On each side of a drone, two landing legs lean toward each other by 9 degrees from upright. Halfway up, a horizontal member has to tie them together where the tank is bolted on.

Each leg carries a split clamp fitting. The two fittings' centres are 110.9 mm apart. Each has a round 12 mm socket facing the other, which begins 15 mm from its centre and ends at 40 mm. One M3 bolt crosses each socket, 30 mm from the fitting's centre, and draws the fitting's halves onto the member.

In a 3 g landing a leg carries 162 N, which puts about 26 N along the member. It is splashed with spray liquid and rinsed. Build rate: 600 a year.

At 26 N this is a light tie, and the sockets already ask for something round and 12 mm thick. A piece of drawn 6061-T6 tube does it: sawn to length, cross-drilled in a jig, and anodised black against the spray liquid.

It is 80.9 mm long, so it fills both sockets to their inner ends and has 25 mm of grip in each. The two 3.4 mm cross holes lie 25.4 mm either side of the middle, in line with the M3 bolts. The bolts then lock it lengthwise, and the grip doesn't rest on friction alone.

I choose a 1.5 mm wall for the clamping, since the landing load would allow far less. The fittings squeeze the tube, and a thin wall would flatten round the holes. Beside a hole about 39 mm² remain, so 26 N is under 1 MPa.

The model, in CadQuery:

```python
"""Tank rail. It stands along z here, with the origin at the middle of its length; on the drone it lies horizontal."""

from math import radians, sin
import cadquery as cq

CLEAR = {3: 3.4, 4: 4.5, 5: 5.5}
SKID_D = 12
SKID_WALL = 1.5
LEG_SPLAY = 9
LEG_FOOT = 80
TEE_SEAT = 15
TEE_BOLT = 30
RAIL_UP = 157
RAIL_HALF = LEG_FOOT - RAIL_UP * sin(radians(LEG_SPLAY))
BOTH = (1, -1)


def plain_tube(d, wall, start, end):
    return (
        cq.Workplane("XY", origin=(0, 0, start))
        .circle(d / 2)
        .circle(d / 2 - wall)
        .extrude(end - start)
    )


def cross_holes(d, places):
    depth = d + 1
    return (
        cq.Workplane("YZ", origin=(-depth / 2, 0, 0))
        .pushPoints([(0, z) for z in places])
        .circle(CLEAR[3] / 2)
        .extrude(depth)
    )


RAIL_END = RAIL_HALF - TEE_SEAT
RAIL_HOLES = [s * (RAIL_HALF - TEE_BOLT) for s in BOTH]


def make_tank_rail():
    tube = plain_tube(SKID_D, SKID_WALL, -RAIL_END, RAIL_END)
    return tube.cut(cross_holes(SKID_D, RAIL_HOLES))


result = make_tank_rail()
```
